A robot vacuum's drive wheel needs a body between its steel axle and its soft tread. Depth z is measured from the wheel's inner side, away from the gearbox.

Requirements:
- Axle: straight knurl with crests 0.25 mm over a 5.5 mm bore, from z 5.3 to its end at z 15.8.
- Tread: soft, 16 mm wide, 69.4 mm across its lugs; it must not creep round or sideways.
- The fixed gearbox reaches into the wheel with a round lip, 55.6 mm across, to z 2.8; a centre boss, 13.8 mm across, to z 5.5; and a small boss 17.6 mm off the axis to z 3.5.
- Dust and hair must find it hard to pass that lip.
- Loads: 0.6 N m, 50 N on the tread for a moment, 13 N sideways at the tread.
- No play on the axle.
- 200,000 a year.

I mould the hub in ABS, which is stiff, cheap and bonds with a soft tread moulded over it. It is a cup, open toward the gearbox. Its rim has a bore of 56.8 mm, so the fixed lip runs inside with a gap of 0.6 mm and forms a labyrinth.

The web lies at the outer side, 1.8 mm thick, where it clears all the fixed bosses. Six ribs tie it to the rim and to a centre boss of 10.4 mm, which stops 0.6 mm short of the gearbox's boss.

The hub is pressed on the knurl until the axle stands 9.7 mm deep in its boss. The first 3 mm of the bore taper slightly, so that the knurl starts square; the rest is straight for grip. A floor of 1.5 mm stops the axle's end, keeps dirt out and takes the press's ram.

Ten keys on the 60.2 mm rim, 2 mm wide and 0.8 mm high, hold the tread. They end short of both sides, so it can't slide off either.

The part in FreeCAD (millimetres):

```python
"""Hub. Here z points toward the gearbox, and the wheel's inner side, the brief's z 0, lies at -16.2: the brief's depth is -16.2 less the level here."""

import math
import FreeCAD as App
import Part
from FreeCAD import Vector

AXLE = (0, 0)


def polar(centre, radius, angle):
    return Vector(centre[0] + radius * math.cos(math.radians(angle)), centre[1] + radius * math.sin(math.radians(angle)), 0)


DRAFT = 1
DEEP_DRAFT = 0.6
LEAD_IN, INSIDE_RADIUS = 0.3, 0.5
BACK = -15  # the gearbox's back, which faces the wheel
RIB = 1.15
WHEEL_SEAT_D = 5.5
AXLE_END = -32
HUB_BOSS_TOP = -22.3
RIM_D = 60.2
RIM_BORE = 56.8
FENDER_GAP = 1.2  # from the gearbox's back to the wheel's inner side
WHEEL_FRONT, WHEEL_WIDTH = BACK - FENDER_GAP, 16
WHEEL_BACK = WHEEL_FRONT - WHEEL_WIDTH
HUB_WEB, HUB_RIBS, HUB_BOSS_D, HUB_FLOOR = 1.8, 6, 10.4, 1.5
HUB_ENTRY = 3  # the bore is drafted for this length, which starts the knurl square, then straight
RIM_KEYS, RIM_KEY_WIDTH, RIM_KEY_HEIGHT, RIM_KEY_MARGIN = 10, 2, 0.8, 2.2


def strip(a, b, width, level, inset=0):
    """The outline of a strip from a to b, drawn in by the inset on all sides."""
    along = (b - a).normalize()
    side = Vector(-along.y, along.x, 0) * (width / 2 - inset)
    up = Vector(0, 0, level)
    start, end = a + along * inset + up, b - along * inset + up
    return Part.makePolygon([start - side, end - side, end + side, start + side, start - side])


def draw(a, b, width, level, to, draft=DRAFT):
    """Extrudes a strip up or down to a level, narrowing by its draft."""
    inset = abs(to - level) * math.tan(math.radians(draft))
    return Part.makeLoft([strip(a, b, width, level), strip(a, b, width, to, inset)], True, True)


def cone(at, d0, z0, d1, z1):
    """A round boss or hole between two diameters at two levels."""
    (z0, d0), (z1, d1) = sorted([(z0, d0), (z1, d1)])
    base = Vector(*at, z0)
    if d0 == d1:
        return Part.makeCylinder(d0 / 2, z1 - z0, base)
    return Part.makeCone(d0 / 2, d1 / 2, z1 - z0, base)


def post(at, d, root, tip, draft=DRAFT):
    return cone(at, d, root, d - 2 * abs(tip - root) * math.tan(math.radians(draft)), tip)


def bore(shape, at, d, mouth, floor, lead_in=LEAD_IN, draft=0):
    """A hole from its mouth to its floor, with a chamfer at the mouth."""
    shape = shape.cut(post(at, d, mouth, floor, draft))
    if lead_in:
        shape = shape.cut(cone(at, d + 2 * lead_in, mouth, d - 0.1 * draft, mouth + math.copysign(lead_in, floor - mouth)))
    return shape


def rings(shape, level):
    """The round edges that lie at a level."""
    return [e for e in shape.Edges if isinstance(e.Curve, Part.Circle) and abs(e.BoundBox.ZMin - level) < 0.01 and abs(e.BoundBox.ZMax - level) < 0.01]


inside = WHEEL_BACK + HUB_WEB
keys_top = WHEEL_FRONT - RIM_KEY_MARGIN
hub = post(AXLE, RIM_D, keys_top, WHEEL_FRONT).fuse(post(AXLE, RIM_D, keys_top, WHEEL_BACK, DEEP_DRAFT))

# Keys that lock the tyre
keys = []
for k in range(RIM_KEYS):
    ends = [polar(AXLE, RIM_D / 2 + r, 360 * k / RIM_KEYS) for r in (-1, RIM_KEY_HEIGHT)]
    keys.append(draw(*ends, RIM_KEY_WIDTH, keys_top, WHEEL_BACK + RIM_KEY_MARGIN, DEEP_DRAFT))
hub = hub.multiFuse(keys).removeSplitter()
hub = hub.cut(post(AXLE, RIM_BORE, WHEEL_FRONT, inside, DEEP_DRAFT))
hub = hub.makeFillet(0.8, rings(hub, inside))

# The boss is pressed on the axle's knurl until its floor meets the axle's end
hub = hub.fuse(post(AXLE, HUB_BOSS_D, inside, HUB_BOSS_TOP)).removeSplitter()
hub = hub.makeFillet(INSIDE_RADIUS, [e for e in rings(hub, inside) if e.Curve.Radius < HUB_BOSS_D])
ribs = []
for k in range(HUB_RIBS):
    ends = [polar(AXLE, r, 360 * (k + 0.5) / HUB_RIBS) for r in (HUB_BOSS_D / 2 - 1, RIM_BORE / 2 + 0.5)]
    ribs.append(draw(*ends, RIB, inside, HUB_BOSS_TOP - 1, DEEP_DRAFT))
hub = hub.multiFuse(ribs).removeSplitter()
cap = post(AXLE, HUB_BOSS_D, WHEEL_BACK, AXLE_END - HUB_FLOOR, 15)  # caps the axle's end and takes the press's ram
hub = hub.fuse(cap).removeSplitter()
hub = hub.makeFillet(INSIDE_RADIUS, rings(hub, AXLE_END - HUB_FLOOR))
entry_end = HUB_BOSS_TOP - HUB_ENTRY
hub = bore(hub, AXLE, WHEEL_SEAT_D + 2 * HUB_ENTRY * math.tan(math.radians(DEEP_DRAFT)), HUB_BOSS_TOP, entry_end, 0.5, DEEP_DRAFT)
hub = bore(hub, AXLE, WHEEL_SEAT_D, entry_end, AXLE_END, 0)

result = hub.removeSplitter()
Part.show(result)
```
